This piece faces the sloping control panel of a laboratory shaker, made 3,000 times a year. The datum is midway between two displays, x to the right and y up the slope, in mm.

- Recess: 0.35 deep. Its edge runs 0.3 outside four arcs: (-104, -35) through (0, -46.5) to (104, -35); (-107, 21) through (0, 13) to (107, 21); and sides through (±106, -7). Corner radius 6.3.
- Pane: clear, 140 x 23, centred on the datum and flush with the recess floor. This piece must seal against it.
- To be seen through the pane: digits within 50 x 14.2 at (±32, 0), and a 3 mm lamp at (64.5, 1).
- Keys: buttons 3.5 across at x = -42, -22, 22, 42 and 62, y = -29.5, in 18 mm openings. They stand 0.2 above the recess floor and travel 0.25. Gloved fingers press them; at rest they must be free.
- Spills and 70% ethanol must stay out.

One unbroken film over the keys keeps liquid out, so I use PET, embossed and then routed to shape. At 0.26 mm thick it leaves 0.09 mm of the recess for adhesive, and its edge clears the recess by 0.3 mm at the floor.

A flat film would lie 0.09 mm above the recess floor and hold the 0.2 mm high buttons down by 0.11 mm. Each key is therefore raised by 0.3 mm, which leaves 0.19 mm free above its button. The raised top is 12 mm across, and its sloping flank ends at 12.6 mm. In the 18 mm opening that leaves a flat ring about 2.7 mm wide, which flexes when the key is pressed.

Two openings of 50.5 x 17 mm show the digits with 1.4 mm to spare above and below, and a 4 mm hole shows the lamp. The pane closes all three. It reaches at least 3 mm past their edges, which gives the glue a continuous band.

The model, in CadQuery:

```python
"""Overlay."""

import cadquery as cq


def both_sides(*points):
    return [(side * x, y) for x, y in points for side in (-1, 1)]


OVERLAY_PLAN = (104, -35, -11.5, 107, 21, -8, 0.5, 6)  # on the panel: lower edge first
FILM_T = 0.26
DISPLAYS = both_sides((32, 0))
SIGHT = (50.5, 17)
KEYS, KEY_D, KEY_RISE = [(x, -29.5) for x in (-42, -22, 22, 42, 62)], 12, 0.3
LAMP, LAMP_D = (64.5, 1), 4


def outline(plan):
    """Four bowed edges with round corners."""
    x0, y0, bow0, x1, y1, bow1, bow, radius = plan
    x, y = (x0 + x1) / 2 + bow, (y0 + y1) / 2
    return (
        cq.Sketch()
        .arc((-x0, y0), (0, y0 + bow0), (x0, y0))
        .arc((x0, y0), (x, y), (x1, y1))
        .arc((x1, y1), (0, y1 + bow1), (-x1, y1))
        .arc((-x1, y1), (-x, y), (-x0, y0))
        .assemble()
        .vertices()
        .fillet(radius)
    )


def key_bumps():
    """The embossed keys."""
    bump = cq.Solid.makeCone(KEY_D / 2 + KEY_RISE, KEY_D / 2, KEY_RISE)
    return cq.Workplane("XY").pushPoints(KEYS).eachpoint(lambda loc: bump.moved(loc))


sights = (
    cq.Workplane("XY")
    .pushPoints(DISPLAYS)
    .rect(*SIGHT)
    .extrude(FILM_T)
    .edges("|Z")
    .fillet(1)
)
lamp = cq.Workplane("XY").moveTo(*LAMP).circle(LAMP_D / 2).extrude(FILM_T)

result = (
    cq.Workplane("XY")
    .placeSketch(outline(OVERLAY_PLAN))
    .extrude(FILM_T)
    .union(key_bumps().translate((0, 0, FILM_T)))
    .cut(key_bumps())
    .cut(sights)
    .cut(lamp)
)
```
